This crosspiece under a garden wagon's floor ties the two long bed rails together and anchors two braces from the rear axle. Measured from its middle and from floor level, the rails' ledges are 2.5 mm thick, with undersides 2.5 mm down and inner edges 225 mm out on each side; the floor mesh lies at floor level and is welded on. Each brace ends in a flat foot 3 mm thick, whose top face lies 29 mm down, with M8 bolts from below at 93 mm out and 12.9 mm forward, and at 117 mm out and 12.9 mm back. The bolts are 25 mm long; their ends and nuts must stay below the floor, and the nuts can only be reached from the side. Each foot pulls down with 160 N, and the floor adds about 230 N, spread along the piece. It lives outdoors, and 30,000 are needed a year.

The braces bolt on 29 mm below the floor, yet the floor needs support at its own level. One flat bar does both if it dips. I take 50 x 4 S355, cropped, then formed and pierced in one hit, and powder coated after welding.

It runs level with the floor in the middle and drops into a 25 mm dip on each side. A bolt's end stands 18 mm up in the dip, 7 mm short of the floor, and the dip is open fore and aft for a spanner. The ends step down 2.5 mm and lap 13 mm under the rails for the weld.

At the 9 mm holes the feet give 160 N x 126 mm = 20 N·m and the floor about 11 N·m. The remaining 41 x 4 section has 109 mm³, so the stress is about 285 MPa. S235 would yield, and so would a 3 mm bar of S355. The bends have an inside radius of 14 mm.

The model, in CadQuery:

```python
"""Rear brace strap."""

import math

import cadquery as cq

BED_Z = 308
ANGLE_T = 2.5
FLOOR_Z = BED_Z + ANGLE_T
THICK, THIN = 4, 3  # strip and flat bar of the pressed parts
FORM_R = 14  # inside radius of the bends in flat bar
STRAP_W, STRAP_DIP = 50, 25
STRAP_KINKS = (22, 55, 135, 172)
STRAP_JOGGLE, STRAP_END = (203, 221), 238  # a strap's ends step down and lap under the rails
REAR_BRACE_X = 122
REAR_X = 310
BRACE_Y, BRACE_PITCH = 105, 24
DIP_Z = FLOOR_Z - STRAP_DIP
BRACE_Z = DIP_Z - THICK
TYRE_R = 127
LEG_D, LEG_Y = 25, 128
BRACE_R = 6
SPACER_Y = LEG_Y + LEG_D / 2 + THIN
BRACE_RISE = BRACE_Z - THIN - BRACE_R - TYRE_R
BRACE_SLOPE = (REAR_X - REAR_BRACE_X) / (BRACE_RISE + SPACER_Y - THIN - BRACE_R - BRACE_Y)  # a rear brace is a straight strip, folded aslant
BRACE_HOLES = [(k * BRACE_SLOPE, BRACE_Y + k) for k in (-BRACE_PITCH / 2, BRACE_PITCH / 2)]
M8_HOLE = 9
BOTH = (-1, 1)


def band(points, t, r):
    """Section of a strip t thick along a centre line with level ends, bent to the inside radius r."""
    section = cq.Workplane("YZ").moveTo(points[0][0], points[0][1] + t / 2)
    # out along the upper side, back along the lower one
    for path in (points, points[::-1]):
        path = [cq.Vector(*point) for point in path]
        runs = [(b - a).normalized() for a, b in zip(path, path[1:])]
        sides = [cq.Vector(-run.y, run.x) * (t / 2) for run in runs]
        for i, corner in enumerate(path[1:-1]):
            setback = (r + t / 2) * math.tan(runs[i].getAngle(runs[i + 1]) / 2)
            start = corner - runs[i] * setback + sides[i]
            end = corner + runs[i + 1] * setback + sides[i + 1]
            section = section.lineTo(start.x, start.y).tangentArcPoint((end.x, end.y), relative=False)
        for tip in (path[-1] + sides[-1], path[-1] - sides[-1]):
            section = section.lineTo(tip.x, tip.y)
    return section.close()


def strap_line(t, kinks, levels):
    """The dips keep the nuts below the floor, and let a spanner in from the side. The origin lies in their underside."""
    top = STRAP_DIP + t / 2
    half = [(y, t / 2 + level * STRAP_DIP) for y, level in zip(kinks, levels)]
    half += [(STRAP_JOGGLE[0], top), (STRAP_JOGGLE[1], top - ANGLE_T), (STRAP_END, top - ANGLE_T)]
    return [(-y, z) for y, z in reversed(half)] + half


line = strap_line(THICK, STRAP_KINKS, (1, 0, 0, 1))
holes = [(x, s * y) for s in BOTH for x, y in BRACE_HOLES]

result = (
    band(line, THICK, FORM_R)
    .extrude(STRAP_W / 2, both=True)
    .copyWorkplane(cq.Workplane("XY", origin=(0, 0, STRAP_DIP + THICK)))
    .pushPoints(holes)
    .hole(M8_HOLE)
)
```
